A glass sash slides up and down in two upright channels, one at each side of a cabinet. Design the channel.

Datum: x = 0 at the channel's mouth, x into the wall; z = 0 on the cabinet floor.

- It sits in a steel recess 37 deep and 17 wide, open towards the cabinet's front, with M3 threads in the recess's bottom at z = 60, 367 and 680.
- The sash's plastic runner is 12 thick and reaches to x = 32.5. It travels between z = 57 and 717.
- Sprung pads of 8 mm diameter bridge the last 1.5 mm and press with 3 N each. Their centres run from z = 77 to 357 and from 377 to 657.
- A rubber block standing on the floor, 33 x 12 and 45 high, fills the channel's foot.
- A pulley turns above z = 729.
- A 150 N pull at the handle's end, 236 mm off centre, presses the 380 mm runner's ends inward with 93 N.
- Alcohol, ultraviolet. 2,000 a year.

The section is the same all the way up, so an aluminium extrusion fits: 6063-T6, sawn to 713 mm, drilled and coated black. It needs no machining along its length.

Outside it fills the 37 x 17 recess. Walls of 2.2 mm leave a slot 12.6 mm wide, which gives the 12 mm runner 0.6 mm of play. The floor is 3 mm thick, so the slot is 34 mm deep and leaves the 1.5 mm that the sprung pads bridge. The steel behind the floor takes the 93 N.

Three countersunk M3 holes hold it. The heads lie below the running surface, and the middle hole falls between the two pads' tracks: its 6.9 mm countersink clears both pads by more than 2 mm, so none drops into it.

The channel starts 6 mm above the floor and ends at z = 718.8, just above the runner's highest point and 10 mm below the pulley.

CAD program (CadQuery, mm):

```python
"""Guide."""

import cadquery as cq

FOOT_H = 20
T = 1.21  # the cabinet floor's 18 gauge sheet
FLOOR_Z = FOOT_H + T
GUIDE_W = 17
GUIDE_D = 37
GUIDE_WALL = 2.2
GUIDE_FLOOR = 3
GUIDE_UP = 6
GUIDE_TOP = 740
GUIDE_GAP = GUIDE_W - 2 * GUIDE_WALL
UP = (0, 0, 1)
LEFT = (-1, 0, 0)

GUIDE_HOLES = (60, 367, 680)  # below, between and above the pads' tracks

length = GUIDE_TOP - FLOOR_Z - GUIDE_UP
base = cq.Workplane("XY", origin=(0, 0, GUIDE_UP))
channel = base.box(GUIDE_D - GUIDE_FLOOR, GUIDE_GAP, length, centered=(False, True, False))
screws = cq.Workplane(cq.Plane(origin=(GUIDE_D - GUIDE_FLOOR, 0, 0), xDir=UP, normal=LEFT))

guide = (
    base.box(GUIDE_D, GUIDE_W, length, centered=(False, True, False))
    .edges("|Z and >X")
    .fillet(1.5)
    .cut(channel)
    .edges("|Z")
    .filter(lambda e: e.Center().x < GUIDE_D - GUIDE_FLOOR + 0.1)
    .fillet(0.5)
    .copyWorkplane(screws)
    .pushPoints([(z, 0) for z in GUIDE_HOLES])
    .cskHole(3.4, 6.9, 90, depth=GUIDE_D)
)

result = guide
```
